A hire drone of 11.2 kg stands on two legs, each ending in a runner along the ground. Hirers land it at up to 1 m/s, and the legs have no other spring. Design the runner.

- Leg's foot: clamps a 14 mm diameter over 72 mm in the middle, and is 19 mm in diameter outside. Two M3 bolts cross it at right angles to the leg, which leans 22° outward, 24 mm to each side of the centre.
- The foot's joint must stay about 10 mm off the ground at rest, and may touch only in the hardest landings.
- Rubber feet, 20 mm in diameter outside, push on to the 14 mm ends.
- The leg's lock holds 60 N m. The runner acts on it with a lever of 115 mm, so more than 520 N would force it.
- Overall length with feet: up to 550 mm, for packing.
- Grass, gravel, wet; 300 a year.

With no other spring in the leg, the runner must be one. I bow it: 110 mm stay straight for the clamp, then each side bends down by 3.5°, so it stands on its rubber ends with 10 mm under the foot's joint, or 9 mm once the drone's weight is on it.

A 14 × 1 mm tube, free for 195 mm each side, has a stiffness of 3 × 71,000 × 868 / 195³ = 25 N/mm. It goes flat at 500 N for the leg, just under the lock's 520. The stress at the clamp is then 250 × 195 / 124 = 390 MPa, which calls for 7075.

The two runners take up 5 J of the landing's 5.6. The rest goes into leg and rubber, so a drop test must confirm the lock.

The bend radius is 400 mm, which strains the wall by only 7 / 400 = 1.75%, so hardened tube can be rolled. The 3.2 mm bolt holes run at right angles to the bow, at the tube's mid-depth. But the ground pushes straight up, 22° off the bow, so bending still puts up to 390 × sin 22° = 146 MPa on them. A hole's edge about triples that, to 440 MPa. The edge also lies 1.6 mm off mid-depth, where bending along the bow adds 390 × cos 22° × 1.6 / 7 = 83 MPa, which the hole about doubles. Together that is some 600 MPa, over the 500 at which 7075 yields: the hardest landings stretch the edge a little, and many of them could crack it. The drop test must therefore be repeated many times on the same runner, and also look for cracks there.

The part in build123d (millimetres):

```python
"""Skid, the leg's runner. The origin is the middle of the tube's axis; y runs along the tube, and z up the leg, 22° off the vertical."""

import math
from build123d import *

TUBE_WALL = 1
SKID_D, SKID_L = 14, 468
SKID_STRAIGHT, SKID_BOW, SKID_BEND_R = 110, 3.5, 400  # bowed: it stands on its rubber feet, with 10 of spring under the leg's foot
SKID_ARM = (SKID_L - SKID_STRAIGHT) / 2 - SKID_BEND_R * math.radians(SKID_BOW)
SKID_BEND = Pos(0, SKID_STRAIGHT / 2, -SKID_BEND_R) * Rot(-SKID_BOW, 0, 0) * Pos(0, 0, SKID_BEND_R) * Rot(-90, 0, 0)  # where the bend on the +y side ends, with z along the tube
SKID_END = SKID_BEND * Pos(0, 0, SKID_ARM)
STRUT_BOLT_HOLE = 3.2
SKID_BOLTS = (-24, 24)
CUT = Mode.SUBTRACT

bend, end = SKID_BEND.position, SKID_END.position
with BuildPart() as skid:
    with BuildLine():
        straight = Line((0, 0, 0), (0, SKID_STRAIGHT / 2, 0))
        TangentArc(straight @ 1, bend, tangent=(0, 1, 0))
        Line(bend, end)
    with BuildSketch(Plane.XZ):
        Circle(SKID_D / 2)
        Circle(SKID_D / 2 - TUBE_WALL, mode=CUT)
    sweep()
    mirror(about=Plane.XZ)
    with Locations(*[(0, y) for y in SKID_BOLTS]):
        Cylinder(STRUT_BOLT_HOLE / 2, 2 * SKID_D, rotation=(0, 90, 0), mode=CUT)

result = skid.part
```
